A robot's wrist swings by ±135° between two cheeks of its forearm. One side is driven and fixes the wrist sideways. This part is the pivot on the other side, fixed to the forearm, and the wiring runs through it.

Zero is the wrist's outer face, outward plus. Inside the wrist are a lip seal 35 x 47 x 4, from -4 to 0, and a ball bearing 35 x 44 x 5, from -9 to -4. Its outer ring is pressed in. The cheek starts at +2 and has a Ø48 bore, a seat face at +7.5, and four M3 threads on Ø56 at 45°, in a Ø64 recess. A Ø18 cable sleeve turns with the wrist on the same axis; its Ø41 flange lies behind the bearing, with its face at -9.5.

Allow 300 N across the axis: 10 kg of wrist and load at three times its weight. Splashes reach the seal. The pivot is fitted last, from outside. Yearly need: 400.

This is the loose end of the joint, so it must carry 300 N across the axis and nothing along it. The journal measures 34.98 mm over its plating, a slide fit in the 35 mm bearing, so it is turned smaller by twice the nickel's thickness. It goes in by hand, with no pressing force through the balls, and lets the bearing settle where the driven side puts it. The wrist only swings to and fro, so the inner ring does not creep steadily round, and a slide fit is enough.

The 9.5 mm journal passes through both seal and bearing. C45 steel with nickel plating gives the seal's lip a hard face that does not rust.

A Ø28 bore leaves 5 mm round the turning cable sleeve and 3.5 mm of wall under the bearing. A Ø47.96 body centres the hub in the cheek and starts only at the cheek's inner face, 2 mm from the wrist. The Ø63 flange is 3 mm thick and takes the four M3 screws. All diameters are round one axis, so turning in two chuckings makes them.

The model, in build123d:

```python
"""Wrist support hub."""

import math
from collections import namedtuple
from build123d import *

STOCK = 2
CHAMFER = 0.5
WRIST_Y = 35


def level(z, up=1, x=0):
    return Plane((x, 0, z), x_dir=(1, 0, 0), z_dir=(0, 0, up))


Seat = namedtuple("Seat", "plane d depth cored fit", defaults=(0, False))  # a round bore; one that fits has a lead-in
Flat = namedtuple("Flat", "plane u0 u1 v0 v1 height r", defaults=(STOCK + 1, 11))  # a face or pocket, cleared to a height above it
Under = namedtuple("Under", "plane d height cored")  # a face on the far side of a wall, reached through its bore
Taps = namedtuple("Taps", "plane points d depth through", defaults=(False,))
Drills = namedtuple("Drills", "plane points d depth")
Reams = namedtuple("Reams", "plane points d depth through", defaults=(False,))
Sinks = namedtuple("Sinks", "plane points d depth")  # counterbores and spot faces
Track = namedtuple("Track", "plane r start end width depth")  # a round-ended groove along an arc
Slot = namedtuple("Slot", "plane d depth travel")  # a hole that is drawn out by travel each way along the plane's x
Homes = namedtuple("Homes", "plane points d depth", defaults=(3, 3.5))
PITCH = {2.5: 0.45, 3: 0.5, 4: 0.7, 5: 0.8, 6: 1, 8: 1.25}
CLEAR = {2.5: 2.9, 3: 3.4, 4: 4.5, 5: 5.5, 6: 6.6, 8: 9}
HEAD = {2.5: 4.5, 3: 5.5, 4: 7, 5: 8.5, 6: 10, 8: 13}
DOWEL = {2.5: 6, 3: 8, 4: 10, 5: 12}  # lengths
PLAY, WIDE_PLAY, PRESS = 0.04, 0.15, 0.01  # on the diameter: of spigots up to 100 and over it; of k5 journals and m6 dowels
PIN_TRAVEL = 0.2


def polar(r, angle):
    return r * math.cos(math.radians(angle)), r * math.sin(math.radians(angle))


class Bolts(namedtuple("Bolts", "pcd count d start pin", defaults=(0, 0))):
    """A screw circle. The dowel that clocks it, of diameter pin, stands on the circle at +x."""

    @property
    def points(self):
        return [polar(self.pcd / 2, self.start + 360 * k / self.count) for k in range(self.count)]

    def taps(self, plane, depth, through=False):
        return Taps(plane, self.points, self.d, depth, through)

    def drills(self, plane, depth):
        return Drills(plane, self.points, CLEAR[self.d], depth)

    def sinks(self, plane, depth, room=0.5):
        return Sinks(plane, self.points, HEAD[self.d] + room, depth)

    def pin_seat(self, plane, through=0):
        return Reams(plane, [(self.pcd / 2, 0)], self.pin, through or DOWEL[self.pin] / 2, bool(through))

    def pin_hole(self, plane, through=0):
        return Reams(plane, [(self.pcd / 2, 0)], self.pin + 2 * PRESS, through or DOWEL[self.pin] / 2 + 0.5, bool(through))

    def pin_slot(self, plane, through=0, play=2 * PRESS):
        hole = self.pin_hole(plane, through)
        return Slot(spot(plane, *hole.points), self.pin + play, hole.depth, PIN_TRAVEL)


def spot(plane, point):
    return Plane(plane.from_local_coords(point), x_dir=plane.x_dir, z_dir=plane.z_dir)


def rod(plane, d, z0, z1):
    return Solid.make_cylinder(d / 2, abs(z1 - z0), plane.offset(min(z0, z1)))


def spun(profile, plane=Plane.XY):
    """A closed (radius, z) profile revolved about the plane's normal."""
    outline = Wire.make_polygon([plane.from_local_coords((r, 0, z)) for r, z in profile])
    return Solid.revolve(Face(outline), 360, Axis(plane.origin, plane.z_dir))


def slab(plane, u0, u1, v0, v1, z0, z1, r=0, taper=0):
    outline = Face(Wire.make_polygon([(u0, v0), (u1, v0), (u1, v1), (u0, v1)]))
    outline = plane.offset(z0) * (outline.fillet_2d(r, outline.vertices()) if r else outline)
    way = plane.z_dir * (z1 - z0)
    return Solid.extrude_taper(outline, way, taper) if taper else Solid.extrude(outline, way)


def track(plane, r, start, end, width, depth):
    """A solid that follows an arc, below the plane, with round ends."""
    half, middle = width / 2, (start + end) / 2
    flank = lambda radius: Edge.make_three_point_arc(*(polar(radius, a) for a in (start, middle, end)))
    cap = lambda a, way: Edge.make_three_point_arc(polar(r - half, a), Vector(polar(r, a)) + Vector(polar(half, a + 90 * way)), polar(r + half, a))
    return Solid.extrude(plane * Face(Wire([flank(r + half), cap(end, 1), flank(r - half), cap(start, -1)])), plane.z_dir * -depth)


def drilled(cut):
    """The depth of the full-size hole under a blind thread."""
    return cut.depth + 3 * PITCH[cut.d]


def removed(cut):
    """The solids that one feature takes away."""
    if isinstance(cut, Flat):
        return [slab(*cut[:5], 0, cut.height, cut.r)]
    if isinstance(cut, Track):
        return [track(*cut)]
    if isinstance(cut, Under):
        return [rod(cut.plane, cut.d, -cut.height, 0)]
    r = cut.d / 2
    if isinstance(cut, Slot):
        half = [Edge.make_three_point_arc((cut.travel, -r), (cut.travel + r, 0), (cut.travel, r)), Edge.make_line((cut.travel, r), (-cut.travel, r))]
        return [Solid.extrude(cut.plane * Face(Wire([*half, *(edge.rotate(Axis.Z, 180) for edge in half)])), cut.plane.z_dir * -cut.depth)]
    if isinstance(cut, Seat):
        mouth = [(r, -CHAMFER), (r + CHAMFER, 0)] if cut.fit else [(r, 0)]
        return [spun([(0, 0), (0, -cut.depth), (r, -cut.depth), *mouth], cut.plane)]
    floor = [(0, -cut.depth - 0.6 * r * isinstance(cut, Homes))]
    if isinstance(cut, (Taps, Reams)) and not cut.through:
        core, end = (r - PITCH[cut.d] / 2, drilled(cut)) if isinstance(cut, Taps) else (r - 0.1, cut.depth + 1)
        floor = [(0, -end - 0.36 * core), (core, -end), (core, -cut.depth)]
    return [spun([(0, 0), *floor, (r, -cut.depth), (r, 0)], spot(cut.plane, p)) for p in cut.points]


def machine(cuts):
    """Cuts the features, one after the other, from the piece that is being built."""
    for cut in cuts:
        add(removed(cut), mode=Mode.SUBTRACT, clean=False)


def stepped(outside, inside, chamfer=CHAMFER):
    """A turned profile from steps (diameter, from, to) along z, with its outer corners chamfered."""
    points = [(d / 2, z) for d, *span in outside for z in span] + [(d / 2, z) for d, *span in inside for z in span][::-1]
    out = []
    for a, b, c in zip(points[-1:] + points, points, points[1:] + points[:1]):
        before, after = math.dist(a, b), math.dist(b, c)
        if b[0] and min(before, after) > 2.2 * chamfer and (b[0] - a[0]) * (c[1] - b[1]) > (b[1] - a[1]) * (c[0] - b[0]):
            out += [tuple(q + (p - q) * chamfer / far for p, q in zip(other, b)) for other, far in ((a, before), (c, after))]
        else:
            out.append(b)
    return out


BEARING_5 = (35, 44, 5)
Hub = namedtuple("Hub", "body flange thick bolts")
SUPPORT_HUB_5 = Hub(48, 63, 3, Bolts(56, 4, 3, 45))
FORK_SEAT_Y = 42.5
HUB_SEAL = (BEARING_5[0], 47, 4)
BEARING_5_Y = WRIST_Y - HUB_SEAL[2] - BEARING_5[2]


def support_hub_profile(hub, bearing, seat, bore, fit=PRESS):
    """The driven side sets the joint's place along its axis, so the shoulder stays 0.5 off the wrist's outer face and its seal."""
    journal, _, width = bearing
    return stepped([(journal + fit, -width, 0.5), (journal + 3, 0.5, 2), (hub.body - (WIDE_PLAY if hub.body > 100 else PLAY), 2, seat),
                    (hub.flange, seat, seat + hub.thick)], [(bore, -width, seat + hub.thick)])


def support_hub_cuts(hub, seat):
    return [hub.bolts.drills(level(seat + hub.thick), hub.thick)]


SUPPORT_5 = (SUPPORT_HUB_5, (*BEARING_5[:2], WRIST_Y - BEARING_5_Y), FORK_SEAT_Y - WRIST_Y, 28, -PLAY / 2)


def point(frame, *at):
    return [round(v, 3) for v in (frame * Pos(*(at or (0, 0, 0)))).position]


def through(frame, *places):
    return [point(frame, *at) for at in places]


profile = support_hub_profile(*SUPPORT_5)
cuts = support_hub_cuts(SUPPORT_HUB_5, SUPPORT_5[2])

with BuildPart() as piece:
    with BuildSketch(Plane.XZ):
        Polygon(*profile, align=None)
    revolve(axis=Axis.Z)
    machine(cuts)

result = piece.part
```
